Please design the floor of a small wheeled robot. It ties the two side walls together and runs on behind them as a deck for the castor and a ballast bar.

Datum: midline, y rearward from the floor's front edge. The plywood walls' inner faces are 166 mm apart and end at y 124. Their grooves are 5 deep and 8.2 wide. A rear wall stands on the floor, centred on y 86.5, held by two 4 mm wood screws at x ±30. Castor: four M6 bolts, 48 × 48, centred on y 152; its wheel touches the ground up to 23 mm off that centre. Ballast bar, 140 × 32: M6 at x ±24, y 220. Cable clip: M4 at x -42, y 212. Circuit board: M3 at x -70, 10 and 70, y 8 and 66.

When the cable is pulled backward, the robot tips onto the castor and then onto two skids under the ballast bar, at x ±58, y 220. The castor or the skids can take the whole weight, 60 N. Indoor use, ten a year.

Everything here is a flat board with holes, so I rout it from 9 mm plywood. It glues into the wooden walls and needs no tooling.

Between the walls it is 176 mm wide, which puts 5 mm into each groove. Sheet thickness varies, so both side edges are cut down by 1 mm from below to an 8 mm tongue, leaving 0.2 mm for glue. Behind the walls it narrows to 140 mm, the ballast bar's length, and ends flush with the bar at y 236. The deck's corners have a 6 mm radius.

The weakest section is at the castor's front bolts, where 126.8 mm of width is left. With the wheel trailing backward, 60 N × 47 mm over 1,712 mm³ gives 1.6 N/mm². With the weight on the skids the lever is 92 mm and the stress 3.2 N/mm², which is still little for plywood.

The bolt holes have normal clearance. The two wood screws for the rear wall are countersunk from below.

CAD program (CadQuery, mm):

```python
"""Floor. y counts from the side walls' front edges, so the floor's front edge lies at y = 88; its underside is z = 0."""

import cadquery as cq

SIDES = (-1, 1)
CLEAR = {2: 2.2, 3: 3.4, 3.5: 4, 4: 4.5, 5: 5.5, 6: 6.6}
SUNK = {3: 6, 4: 8}
HALF_WIDTH = 98
WALL_T = 15
WALL_LENGTH = 212
WALL_IN = HALF_WIDTH - WALL_T
GROOVE_DEPTH = 5
TONGUE = WALL_IN + GROOVE_DEPTH
REBATE, REBATE_W = 1, 6  # the tongues are cut to size
FLOOR_T = 9
FLOOR_FRONT = 88
DECK_END = 324
DECK_HALF = 70
BEAM = 57
BEAM_Y = 125
BEAM_BACK = BEAM_Y + BEAM
REAR_Y = BEAM_BACK - WALL_T / 2
REAR_SCREW_X = 30
BALLAST = (2 * DECK_HALF, 32, 32)  # a bar under the deck, behind the castor's swing: it keeps the castor down at full load and reach
BALLAST_Y = DECK_END - BALLAST[1] / 2
BALLAST_BOLTS = [(s * 24, BALLAST_Y) for s in SIDES]
CASTOR_Y = 240
CASTOR_PITCH = 48
CASTOR_HOLES = [(i * CASTOR_PITCH / 2, CASTOR_Y + j * CASTOR_PITCH / 2) for i in SIDES for j in SIDES]
CLIP_X = -42
CLIP_Y = 286
CLIP_D = 12
CLIP_TAB = 8
PCB_Y = 125
PCB_HOLES = [(x, j * 29) for x in (-70, 10, 70) for j in SIDES]

BOARD_POSTS = [(x, PCB_Y + y) for x, y in PCB_HOLES]
CLIP_SCREW = (CLIP_X, CLIP_Y + CLIP_D / 2 + CLIP_TAB)


def rebates(z):
    """The cutter that thins both tongues of a board, on its face at z."""
    return (
        cq.Workplane("XY", origin=(0, 0, z))
        .pushPoints([(s * TONGUE, 0) for s in SIDES])
        .box(2 * REBATE_W, 2 * DECK_END, 2 * REBATE)
    )


def floor_board():
    front = cq.Workplane("XY", origin=(0, FLOOR_FRONT, 0))
    body = front.box(2 * TONGUE, WALL_LENGTH - FLOOR_FRONT, FLOOR_T, centered=(True, False, False))
    deck = front.box(2 * DECK_HALF, DECK_END - FLOOR_FRONT, FLOOR_T, centered=(True, False, False))
    corners = cq.selectors.BoxSelector(
        (-DECK_HALF - 1, FLOOR_FRONT + 1, -1), (DECK_HALF + 1, DECK_END + 1, FLOOR_T + 1)
    )
    return body.union(deck).edges("|Z").edges(corners).fillet(6)


floor = (
    floor_board()
    .cut(rebates(0))
    .faces(">Z")
    .workplane(origin=(0, 0, 0))
    .tag("top")
    .pushPoints(CASTOR_HOLES + BALLAST_BOLTS)
    .hole(CLEAR[6])
    .workplaneFromTagged("top")
    .pushPoints([CLIP_SCREW])
    .hole(CLEAR[4])
    .workplaneFromTagged("top")
    .pushPoints(BOARD_POSTS)
    .hole(CLEAR[3])
    .faces("<Z")
    .workplane(origin=(0, REAR_Y, 0))
    .pushPoints([(s * REAR_SCREW_X, 0) for s in SIDES])
    .cskHole(CLEAR[4], SUNK[4], 90)
)

result = floor
```
